- Job: holds the lower edge of a robot's torso back cover in line with the skirt below it, without a visible fastener. A screw holds the cover's upper end.
- Datum: the robot's vertical axis and the floor, on the middle line of the back.
- Covers: both ABS, 3 mm thick. Their outside runs about 86 mm behind the axis at 960 and at 1,010 mm height, and is hollowed by a millimetre or two between.
- The torso's back ends at about 978 mm; the skirt starts 2 mm lower. The skirt is in two halves that meet on the middle line and are fitted after the back.
- Inside: steel flanges reach 74 mm behind the axis, from 974 to 986 mm height.
- Load: 75 N outward, half of a hand's pull on the back.
- 300 a year.

A strip fixed inside the torso's back and reaching down behind the skirt does the job. The skirt halves go on later and shut it in, so the back can't move outward.

The strip runs from 964 to 1,003 mm height: about 24 mm bonded to the back and 12 mm behind the skirt. Its outer edge follows the covers' inside with 0.18 mm for glue. ABS matches the cover for bonding, and the curved profile is milled from 8 mm plate, so it needs no mould and is 8 mm wide. A laser would melt ABS this thick and give off poisonous fumes.

The steel flanges leave about 7 mm behind the covers. I make the strip 6 mm deep, which keeps about 1 mm clear. If the skirt bears at the very tip, 75 N act 14.5 mm from the back's edge. On 8 x 6 mm that is 23 MPa, under the 40 or so that ABS stands.

The part in build123d (millimetres):

```python
"""Back tongue."""

import functools
import math
from bisect import bisect
from itertools import accumulate
from build123d import *

WALL = 3
BOND = 0.18
BODY = [  # height, back, widest line, front, half width, fullness behind and ahead (2 is an ellipse), per cent by which the chest's edges stand out, lean
    (-20, -260, -20, 262, 258, 2, 2, 0, 0), (150, -267, -20, 269, 266, 2, 2, 0, 0), (300, -259, -20, 260, 257, 2, 2, 0, 0), (450, -237, -20, 236, 234, 2, 2, 0, 0),
    (600, -204, -20, 203, 200, 2, 2, 0, 0), (750, -159, -20, 161, 158, 2, 2, 0, 0), (850, -120, -20, 124, 123, 2, 2, 0, 0), (910, -97, -20, 100, 103, 2, 2, 0, 0),
    (960, -86, -20, 83, 95, 2, 2, 0, 0), (1010, -86, -24, 74, 95, 2.1, 2, 2, 0), (1060, -103, -30, 76, 106, 2.2, 2, 6, 0), (1115, -128, -35, 86, 120, 2.4, 2, 8, 2),
    (1170, -145, -41, 91, 129, 2.6, 2.1, 8, 4), (1210, -149, -45, 77, 131, 2.7, 2.3, 5, 6), (1240, -147, -49, 53, 131, 2.6, 2.5, 2, 6), (1262, -141, -51, 29, 126, 2.4, 2.4, 0, 6),
    (1277, -134, -52, 12, 106, 2.2, 2.2, 0, 6), (1293, -124, -54, -5, 72, 2, 2, 0, 6), (1306, -113, -55, -14, 50, 2, 2, 0, 6), (1320, -108, -57, -17, 45, 2, 2, 0, 6),
    (1350, -107, -60, -17, 44, 2, 2, 0, 0)]
APRON_TOP = 1000
SHOULDER_Z = 1216
WAIST = -232
BIB = [(110, WAIST), (84, WAIST), (52, -268), (0, -326)]  # y, z from the shoulders: the lower edge of the torso's front cover
TONGUE = (964, 1003, 6)
RIB = 8


def faired(rows, count, sizes):
    """Rows at even steps along a fair curve through the given ones; the first so many sizes of a row measure the step."""
    steps = [math.dist(a[:sizes], b[:sizes]) for a, b in zip(rows, rows[1:])]
    rates = [[(v - u) / h for u, v in zip(a, b)] for a, b, h in zip(rows, rows[1:], steps)]
    slopes = [rates[0], *rates]
    for _ in range(20):
        inner = [[(g * (3 * p - m) + h * (3 * q - n)) / (2 * (g + h)) for p, q, m, n in zip(*rates[k:k + 2], slopes[k], slopes[k + 2])] for k, (h, g) in enumerate(zip(steps, steps[1:]))]
        slopes = [[(3 * p - m) / 2 for p, m in zip(rates[0], inner[0])], *inner, [(3 * p - m) / 2 for p, m in zip(rates[-1], inner[-1])]]
    run, out = [0, *accumulate(steps)], []
    for i in range(count):
        s = run[-1] * i / (count - 1)
        k = min(bisect(run, s), len(steps)) - 1
        t, h = (s - run[k]) / steps[k], steps[k]
        out.append([(1 + 2 * t) * (1 - t) ** 2 * a + t * (1 - t) ** 2 * h * p + t * t * (3 - 2 * t) * b + t * t * (t - 1) * h * q for a, b, p, q in zip(rows[k], rows[k + 1], slopes[k], slopes[k + 1])])
    return out


def level_ring(z, back, widest, front, half, full_back=2, full_front=2, edge=0, lean=0, count=40):
    """Points round a level section, clockwise from the front."""
    points = []
    for k in range(count):
        turn = 2 * math.pi * k / count
        c, s = math.cos(turn), math.sin(turn)
        depth, full = (front - widest, full_front) if c > 0 else (widest - back, full_back)
        crease = 1 + edge / 100 * math.exp(-((math.degrees(math.acos(c)) - 34) / 16) ** 2)
        r = (abs(c) ** full + abs(s) ** full) ** (-1 / full) * crease
        points.append(Vector(widest + depth * r * c, -half * r * s, z + depth * r * c * math.tan(math.radians(lean))))
    return points


def inset(rings, depth):
    """The rings' points, each moved inward square to the surface."""
    def rise(column, i):
        if 0 < i < len(column) - 1:
            return column[i + 1] - column[i - 1]
        return column[1] - column[0] if i == 0 else column[-1] - column[-2]
    columns = list(zip(*rings))
    return [[p + (ring[(j + 1) % len(ring)] - ring[j - 1]).cross(rise(columns[j], i)).normalized() * depth for j, p in enumerate(ring)] for i, ring in enumerate(rings)]


def lofted(rings):
    """The solid through rings that lie one above the other, with level ends."""
    rings = [[Vector(p.X, p.Y, ring[0].Z) for p in ring] if i in (0, len(rings) - 1) else ring for i, ring in enumerate(rings)]
    return Solid.make_loft([Wire([Edge.make_spline(ring, periodic=True, parameters=list(range(len(ring) + 1)))]) for ring in rings])


@functools.cache
def body_rings(depth):
    return inset([level_ring(*row) for row in faired(BODY, 110, 5)], depth)


@functools.cache
def skirt_body(depth=0.0):
    """All that lies more than depth under the skirt's surface."""
    return lofted([ring for ring in body_rings(depth)[::2] if ring[0].Z < APRON_TOP + 60])


@functools.cache
def torso_body(depth=0.0):
    return lofted([ring for ring in body_rings(depth) if ring[0].Z > SHOULDER_Z + BIB[-1][1] - 30])


@functools.cache
def on_skin(angle, z, depth=0.0):
    """The plane that touches the body depth under its surface, at that angle from the front and that height; its normal points out, its x is level."""
    body = skirt_body() if z < APRON_TOP else torso_body()
    way = Vector(1, 0, 0).rotate(Axis.Z, angle + 0.001)
    point, normal = max(body.faces().sort_by(SortBy.AREA)[-1].find_intersection_points(Axis((0, 0, z), way)), key=lambda hit: hit[0].dot(way))
    return Plane(point - normal * depth, x_dir=Vector(0, 0, 1).cross(normal), z_dir=normal)


def rear_rib(low, high, depth):
    """A strip that follows the inside of the shells up the middle of the back."""
    edge = [on_skin(180, low + (high - low) * k / 8, WALL + BOND).origin for k in range(9)]
    with BuildPart() as rib:
        with BuildSketch(Plane.XZ):
            with BuildLine():
                outer = Spline(*[(p.X, p.Z) for p in edge])
                inner = Spline(*[(p.X + depth, p.Z) for p in edge])
                Line(outer @ 0, inner @ 0)
                Line(outer @ 1, inner @ 1)
            make_face()
        extrude(amount=RIB / 2, both=True)
    return rib.part


result = rear_rib(*TONGUE)
```
